When the van brakes, its front lower arms push the foot of their mounting plate rearward. I need a brace, one on each side, that holds this foot to the frame's first cross member.

Datum: the plate's front face, at ground height and the van's middle.

- Plate: 8 mm steel, reaching down to 166 above ground. The arm pivots at 200.
- Cross member: a box section above and ahead. Its underside is at 590, from 176 to 226 ahead of the datum, with corners of R4.
- Sideways the brace is centred at 180 from the middle. A brake unit reaches out to 170, and the arm's bolt head begins at 191.
- Load: 8 kN rearward at each foot in a hard laden stop; less, and reversed, when backing.

Spray, stones and salt. 2,000 a year.

Braking pulls the foot away from the cross member, so the brace is mainly a tie. A straight strip of S355 plate, laser-cut and welded at both ends, does this with no bend.

It runs from 175 to 265 mm on the plate, on both sides of the pivot's height, up to the cross member's underside. There it is 42 mm wide, which is the flat between the tube's rounded corners.

The strip rises 370 mm over 201, so 8 kN across becomes 8 x 421/201 = 16.8 kN along it. Its narrowest section is 37 x 8 mm, which gives 57 MPa. Backing turns the pull into a push, and the 8 mm thickness then keeps the strip from buckling. It also leaves 6 mm to the brake unit and 7 to the bolt head.

The part in CadQuery (millimetres):

```python
"""Front brace. Ties the foot of the suspension plate to the first cross member against the braking force.

x runs to the rear from midway between the axles, so the plate's front face is at x = -1173.9; z runs up from the ground.
y = 0 is the middle of the brace's thickness, which sits 180 from the van's middle.
"""

import cadquery as cq

WHEELBASE = 2100
FRONT_X = -WHEELBASE / 2
FRAME_TOP = 690
RAIL_X0 = -1400
RAIL_H = 100
RAIL_W = 50
FRAME_LOW = FRAME_TOP - RAIL_H
LOWER_PIVOT = (205, 200)
ARM_TUBE = 220
BUSH_RIM = 5
ARM_SLEEVE = ARM_TUBE + 2 * BUSH_RIM + 1
FORK_PLAY = 0.8
ARM_FORK = ARM_SLEEVE + FORK_PLAY
SUSPENSION_PLATE_T = 8

PLATE_X = ARM_FORK / 2 + SUSPENSION_PLATE_T / 2  # of a wishbone's two plates from its middle
CROSS_X = RAIL_X0 + RAIL_W / 2

root, low = FRONT_X - PLATE_X - SUSPENSION_PLATE_T / 2, LOWER_PIVOT[1] - 25
brace = (
    cq.Workplane("XZ")
    .polyline([(root, low), (root, low + 90), (CROSS_X + 21, FRAME_LOW), (CROSS_X - 21, FRAME_LOW)])
    .close()
    .extrude(SUSPENSION_PLATE_T / 2, both=True)
)

result = brace
```
